This link turns with an exoskeleton's left knee drive and slides in the lower shank. Measure x outward from the drive's housing face, y backward, z up from the knee axis. The drive's output face is at x −6, with a 60 mm pilot and eight M6 threads on a 48 mm circle; on that circle, midway between two threads and 18° forward of straight down, a 5 mm dowel stands 4 mm out of the pilot; its 110 mm drum lies outward. The thigh swings from upright to 20° below the rear horizontal, with a 16 mm stop dog at radius 45.5 to 76. The lower shank's guide is 48.2 × 32.2 mm, x −18 to 14.2, and ends 265 mm above the ankle; knee to ankle is 325 to 475 mm. An M4 stop screw in the tongue's face x −18, at y 0, z −220, runs in a slot of the guide and ends that travel. A 20 mm spindle nut stands 14 mm deep at z −225. A shin support has M6 threads at y −46, z −70, −121 and −139, on face x −4. A cable clip is held by an M3 screw in face x −18, at y 22.3, z −41.7. Knee torque is 217 Nm, 400 on the stop; steps add 250 Nm sideways. 50 a year.

The load must pass from a flat output face into a deep tongue beside the drum. I mill both from one block of 7075-T6, hard anodised because the tongue slides.

The eye is a 12 mm plate. The tongue is 48 × 32 mm and ends at z −284, so 74 mm stays in the guide at full length. Two pockets lighten it and leave a 6 mm floor; 250 Nm sideways gives about 49 MPa there.

Between eye and tongue a cradle wraps the drum's front and underside, where the thigh never swings. Its wall is 5 mm, 2 mm clear of the drum, with a 3 mm blend at its root. That blend's rear end is the weak spot: I estimate 175 MPa a step, to be tested.

A notch in the eye's rim ends flat against the dog 2° beyond straight and beyond 110°. A 14 mm leg in front takes the shin support's three countersunk screws.

The model, in build123d:

```python
"""Upper shank left. The knee's output eye with its cradle, the tongue that the lower shank slides on, and a leg for the shin post."""

import math
from collections import namedtuple
from build123d import *

SHANK_LIMITS = (325, 475)
SHANK_LEAN, HIP_FLEXION = 6, 12        # standing pose
KNEE_FLEXION = SHANK_LEAN + HIP_FLEXION
KNEE_RANGE = (0, 110)
OVERTRAVEL = 2
LEAD_IN = 0.5
PITCH = {2.5: 0.45, 3: 0.5, 4: 0.7, 5: 0.8, 6: 1, 8: 1.25, 10: 1.5, 12: 1.75, 16: 1.5}
TAP_DRILL = {2.5: 2.05, 3: 2.5, 4: 3.3, 5: 4.2, 6: 5, 8: 6.8, 10: 8.5, 12: 10.2, 16: 14.5}
CLEARANCE = {2.5: 2.9, 3: 3.4, 4: 4.5, 5: 5.5, 6: 6.6, 8: 9, 10: 11}
Gear = namedtuple("Gear", "size radius lug lug_width lug_holes lug_rows dowel bearing link_circle bolt "
                          "boss boss_circle cup spigot spline spline_width spline_z spline_circle spline_bolt")
SMALL = Gear(25, 55, 58, 64, 21, (18, 43), 5, (60, 90, 13), 48, 6, 40, 30, 62, 67, 85, 10, 36, 75, 4)    # CSG-25, RB6013
SLEEVE_WALL = 4
SEAL_WALL = 5
LINK_Z, LINK_PLATE, FLANGE_NOSE = -6, 12, 2          # face and thickness of the driven link; pilot inside it
LINK_BACK = LINK_Z - LINK_PLATE
SEAM = 0.4
STOP_DEPTH, STOP_LUG, STOP_CORNER = 7.5, 11, 2.6     # of the groove; half the lug's angle; the groove's corners
STOP_WAY = (3.5, 1.5)
BUFFER_TURN = 1.5
DOG = 16
DOG_Z = (45.5, 76)
TONGUE_X, TONGUE_HALF, TONGUE_END = (LINK_BACK, 14), 24, 284
SLEEVE_Z = (86, 265)
CRADLE_RIM = 10
CRADLE_R, CRADLE_BLEND, CRADLE_SWEEP = (57, 62), 3, (165, 293)     # the link wraps the knee's drum, from the front to behind the tongue
SHANK_NUT, SHANK_NUT_Z, SHANK_STOP = (20, 14, 7), -225, -220           # the nut: d, depth in the tongue, reach past the spindle
POST_X = (-4, 38)
POST_Y = (-56, -36)
POST_BOLTS = [(-46, z) for z in (-70, -121, -139)]
X, Y, Z = Vector(1, 0, 0), Vector(0, 1, 0), Vector(0, 0, 1)
CUT = Mode.SUBTRACT


def circle_of(diameter, count, start=0.0):
    """Points of a bolt circle."""
    turns = [math.radians(start + 360 * k / count) for k in range(count)]
    return [(diameter / 2 * math.cos(a), diameter / 2 * math.sin(a)) for a in turns]


def on_x(x, points):
    return [Vector(x, y, z) for y, z in points]


def on_z(z, points):
    return [Vector(x, y, z) for x, y in points]


def rounding(before, corner, after):
    """Start, middle and end of the arc at a corner (u, v, radius), and its turn to the left in radians."""
    a, b, c = (Vector(p[0], p[1]) for p in (before, corner, after))
    radius = corner[2] if len(corner) > 2 else 0
    into, out = (b - a).normalized(), (c - b).normalized()
    turn = math.atan2(into.cross(out).Z, into.dot(out))
    leg = radius * math.tan(abs(turn) / 2)
    middle = b + (out - into).normalized() * (radius / math.cos(turn / 2) - radius) if radius else b
    return b - into * leg, middle, b + out * leg, turn


def outline(corners):
    """A face through corners (u, v) or (u, v, radius)."""
    corners = list(corners)
    if sum(a[0] * b[1] - a[1] * b[0] for a, b in zip(corners, corners[1:] + corners[:1])) < 0:
        corners.reverse()
    arcs = [rounding(corners[k - 1], c, corners[(k + 1) % len(corners)]) for k, c in enumerate(corners)]
    edges = []
    for (start, middle, end, _), following in zip(arcs, arcs[1:] + arcs[:1]):
        if (end - start).length > 1e-6:
            edges.append(Edge.make_three_point_arc(start, middle, end))
        if (following[0] - end).length > 1e-6:
            edges.append(Edge.make_line(end, following[0]))
    return Face(Wire(edges))


def rect(u0, u1, v0, v1, radius=0):
    return outline([(u0, v0, radius), (u1, v0, radius), (u1, v1, radius), (u0, v1, radius)])


def disc(diameter, u=0, v=0):
    return Face(Wire.make_circle(diameter / 2, Plane((u, v, 0))))


def arc_slot(radius, width, start, end):
    """A groove about the origin between two angles."""
    at = lambda r, a: Vector(r, 0).rotate(Axis.Z, a)
    tip = lambda a, side: Vector(radius, side * width / 2).rotate(Axis.Z, a)
    low, high, middle = radius - width / 2, radius + width / 2, (start + end) / 2
    arcs = [(at(high, start), at(high, middle), at(high, end)), (at(high, end), tip(end, 1), at(low, end)),
            (at(low, end), at(low, middle), at(low, start)), (at(low, start), tip(start, -1), at(high, start))]
    return Face(Wire([Edge.make_three_point_arc(*a) for a in arcs]))


def sector(inner, outer, start, end, radius):
    """A part of a ring about the origin, with radial ends and rounded corners."""
    low, high = ([Vector(r, 0).rotate(Axis.Z, a) for a in (start, (start + end) / 2, end)] for r in (inner, outer))
    face = Face(Wire([Edge.make_three_point_arc(*high), Edge.make_line(high[2], low[2]),
                      Edge.make_three_point_arc(*low[::-1]), Edge.make_line(low[0], high[0])]))
    return face.fillet_2d(radius, face.vertices())


def extrude_x(sketch, x0, x1, mode=Mode.ADD):
    """Extrudes a sketch in (y, z)."""
    return extrude(Plane.YZ.offset(x0) * sketch, x1 - x0, dir=X, mode=mode)


def sink(points, way, profile):
    """Cuts a hole of the profile (diameter, depth) along way at each point."""
    corners = [(0, profile[0][1]), *((d / 2, z) for d, z in profile), (0, profile[-1][1])]
    tool = Solid.revolve(Plane.XZ * outline(corners), 360, Axis.Z)
    with Locations(*[Plane(p, z_dir=way) for p in points]):
        add(tool, mode=CUT)


def drilled(points, way, diameter, depth):
    sink(points, way, [(diameter, 0), (diameter, depth)])


def bored(points, way, diameter, depth):
    """A seat with a lead-in."""
    sink(points, way, [(diameter + 2 * LEAD_IN, 0), (diameter, LEAD_IN), (diameter, depth)])


def tapped(points, way, size, depth):
    """A blind thread, drilled three pitches deeper."""
    sink(points, way, [(size, 0), (size, depth), (TAP_DRILL[size], depth), (TAP_DRILL[size], depth + 3 * PITCH[size])])


def countersunk(points, way, size, depth):
    """For an ISO 10642 head."""
    head = 2.24 * size
    sink(points, way, [(head, 0), (CLEARANCE[size], (head - CLEARANCE[size]) / 2), (CLEARANCE[size], depth)])


def rim(part, way):
    """The outer edges of the face that lies furthest along way."""
    flat = part.faces().filter_by(Axis((0, 0, 0), way))
    return flat.sort_by(Axis((0, 0, 0), way))[-1].outer_wire().edges()


def pebble(plane, sketch, near, far, near_edge, far_edge):
    """A cover's body: an outline between two offsets of a plane, with its edges rounded."""
    with BuildPart() as p:
        extrude(plane.offset(near) * sketch, far - near, dir=plane.z_dir)
        for way, radius in ((-plane.z_dir, near_edge), (plane.z_dir, far_edge)):
            if radius:
                fillet(rim(p, way), radius)
    return p.part


def stop_lug(gear):
    """Its inner and outer radius."""
    return gear.bearing[0] / 2 + SLEEVE_WALL + SEAL_WALL + LEAD_IN, gear.radius - STOP_WAY[1] - 2


def stop_track(gear):
    return stop_lug(gear)[0] - STOP_WAY[0], stop_lug(gear)[1] + STOP_WAY[1]


def stop_ends(swing):
    reach = STOP_LUG + OVERTRAVEL + BUFFER_TURN
    return swing[0] - 90 - reach, swing[1] - 90 + reach


def link_holes(gear):
    return circle_of(gear.link_circle, 8, 22.5)


def output_seat(gear, drive, thickness, swing=None):
    """In a driven link: pilot, bolt circle and dowel for the drive that stands at this place, and the groove of its stop lug."""
    plane = Plane(drive)
    at = lambda z, points: [plane.from_local_coords(p) for p in on_z(z, points)]
    bored(at(LINK_Z, [(0, 0)]), -plane.z_dir, gear.bearing[0], FLANGE_NOSE)
    countersunk(at(LINK_Z - thickness, link_holes(gear)), plane.z_dir, gear.bolt, thickness)
    drilled(at(LINK_Z - FLANGE_NOSE, [(0, gear.link_circle / 2)]), -plane.z_dir, gear.dowel, 4.5)
    if swing:
        groove = sector(*stop_track(gear), *stop_ends(swing), STOP_CORNER)
        extrude(plane.offset(LINK_Z) * groove, STOP_DEPTH, dir=-plane.z_dir, mode=CUT)


CLIP_REACH = 8


def facing(origin, z_dir, y_dir):
    return Plane(origin, Vector(y_dir).cross(Vector(z_dir)), z_dir).location


def clip_hole(clip):
    """Place and way of the screw of a cable clip."""
    return [(clip * Pos(CLIP_REACH, 0, 0)).position], -Plane(clip).z_dir


KNEE_DRIVE = facing((0, 0, 0), X, -Z)
SHANK_CLIP = facing((LINK_BACK, 28, -36), -X, Z - Y)


def dog_way():
    """The notch that the knee dog runs in. At each stop the dog's flank lies flat on its end."""
    first, last, floor = 90 - KNEE_RANGE[1] - OVERTRAVEL, 90 - KNEE_RANGE[0] + OVERTRAVEL, DOG_Z[0] - 0.5
    at = lambda r, side, angle: tuple(Vector(r, side * DOG / 2).rotate(Axis.Z, angle))[:2]
    way = (outline([at(30, -1, first), at(64, -1, first), at(140, 0, (first + last) / 2), at(64, 1, last), at(30, 1, last)]) - disc(2 * floor)).face()
    return way.fillet_2d(3.1, way.vertices().filter_by(lambda v: math.hypot(v.X, v.Y) < floor + 0.01))


front, back, half = *POST_Y, TONGUE_HALF
(inside, outside), shoulder = CRADLE_R, SLEEVE_Z[1] - SHANK_LIMITS[0] + 5.7
first, last = (tuple(Vector(90, 0).rotate(Axis.Z, angle))[:2] for angle in CRADLE_SWEEP)
with BuildPart() as p:
    with BuildSketch(Plane.YZ.offset(LINK_BACK)) as side:
        Circle(SMALL.radius)
        add(arc_slot(outside - 20, 40, CRADLE_SWEEP[0], 215))
        add(outline([(0, 0), (front, 0), (front, -150, 6), (back, -150, 4), (back, shoulder, 5.5), (-half, shoulder, 5.5),
                     (-half, -TONGUE_END, 6), (half, -TONGUE_END, 6), (half, shoulder, 5.5), (half + 18, shoulder, 6), (half + 18, 0)]))
        fillet(side.vertices().filter_by(lambda v: abs(math.hypot(v.X, v.Y) - SMALL.radius) < 0.01 and abs(v.Y) > 5), 12)
        fillet(side.vertices().filter_by(lambda v: abs(math.hypot(v.X, v.Y) - outside) + abs(v.X - front) < 0.01), 12)
    extrude(amount=TONGUE_X[1] - LINK_BACK)
    cradle = arc_slot(inside + 5, 10, *CRADLE_SWEEP)
    add(pebble(Plane.YZ, disc(2 * inside) + outline([(0, 0), last, (90, last[1]), (90, 90), (first[0], 90), first]) - cradle,
               LINK_Z, TONGUE_X[1], CRADLE_BLEND, 0), mode=CUT)                   # the drum, and where the thigh swings
    extrude_x(rect(-90, (back - half) / 2, -170, 0) - disc(2 * outside), POST_X[0], TONGUE_X[1], CUT)
    extrude_x(dog_way(), LINK_BACK, LINK_Z, CUT)
    extrude_x(arc_slot(outside + 12 - SEAM, 24, CRADLE_SWEEP[0] - 5, 232), TONGUE_X[1] - CRADLE_RIM, TONGUE_X[1], CUT)
    for low, high in ((12 - TONGUE_END, SHANK_NUT_Z - 16), (SHANK_NUT_Z + 16, -130)):
        extrude_x(rect(-11, 11, low, high, 8.5), LINK_BACK + 6, TONGUE_X[1], CUT)
    output_seat(SMALL, Rot(-KNEE_FLEXION, 0, 0) * KNEE_DRIVE, LINK_PLATE)
    bored([(TONGUE_X[1], 0, SHANK_NUT_Z)], -X, *SHANK_NUT[:2])
    tapped([(LINK_BACK, 0, SHANK_STOP)], X, 4, 10)
    countersunk(on_x(LINK_BACK, POST_BOLTS), X, 6, POST_X[0] - LINK_BACK)
    tapped(*clip_hole(SHANK_CLIP), 3, 6)

result = p.part
```
